This conductor is the common negative of a drone's power bus: it joins two battery feeds to eight motor arms.

1. Datum: hub centre, angles from the right-hand side. It lies on a flat insulating carrier.
2. Arm sockets are soldered in by 6 mm pins at radius 161 mm, at 22.5° and every 45° from there.
3. Battery terminals have 6 mm pins at radius 155 mm, at 52° and 232°.
4. M4 nylon screws hold it down at radius 155 mm, at 0° and every 45°.
5. Live positive metal lies inside radius 138 mm and outside radius 172 mm. Keep at least 5 mm from both.
6. Each arm draws 46 A in hover and 152 A at short peaks.
7. The bay is closed, with little moving air.
8. 120 a year.

A full ring gives every battery terminal two ways round. Each way feeds about two arms, and 2.2 on the busier side, because the terminals don't sit midway: 101 A in hover, 334 A at a peak.

I make it of 2 mm copper from radius 144 to 166 mm. That leaves 6 mm to the positive metal on both sides. The section is 22 x 2 mm; at a 6.3 mm pin hole 31 mm² remain, so hover runs at 3.2 A/mm² and a peak at 10.6 A/mm². The peak is acceptable only because it is short.

Pin holes have 0.3 mm of play for solder, and screw holes are 4.5 mm. At the arm sockets 1.85 mm of copper is left outside the hole; the current passes on the inner side.

The ring is laser cut flat and tinned, which helps soldering and slows corrosion.

The model, in CadQuery:

```python
"""Minus ring."""

import cadquery as cq

ARM_COUNT = 8
ARM_STEP = 360 / ARM_COUNT
CLEAR = {3: 3.4, 4: 4.5, 5: 5.5, 6: 6.6, 8: 9}  # clearance holes, ISO 273 medium
BUS_T = 2
MINUS_RING = (144, 166)
OUTLET_R = 169
OUTLET_PINS = 16
PIN_D = 6
MINUS_R = sum(MINUS_RING) / 2
MINUS_FEED_ANGLE = 52  # each pack has its own feed, half a turn apart

result = (
    cq.Workplane("XY")
    .circle(MINUS_RING[1])
    .circle(MINUS_RING[0])
    # outlet pins, one at each arm
    .polarArray(OUTLET_R - OUTLET_PINS / 2, ARM_STEP / 2, 360, ARM_COUNT)
    .circle((PIN_D + 0.3) / 2)
    # pack feeds
    .polarArray(MINUS_R, MINUS_FEED_ANGLE, 360, 2)
    .circle((PIN_D + 0.3) / 2)
    # screws, between the arms
    .polarArray(MINUS_R, 0, 360, ARM_COUNT)
    .circle(CLEAR[4] / 2)
    .extrude(BUS_T)
)
```
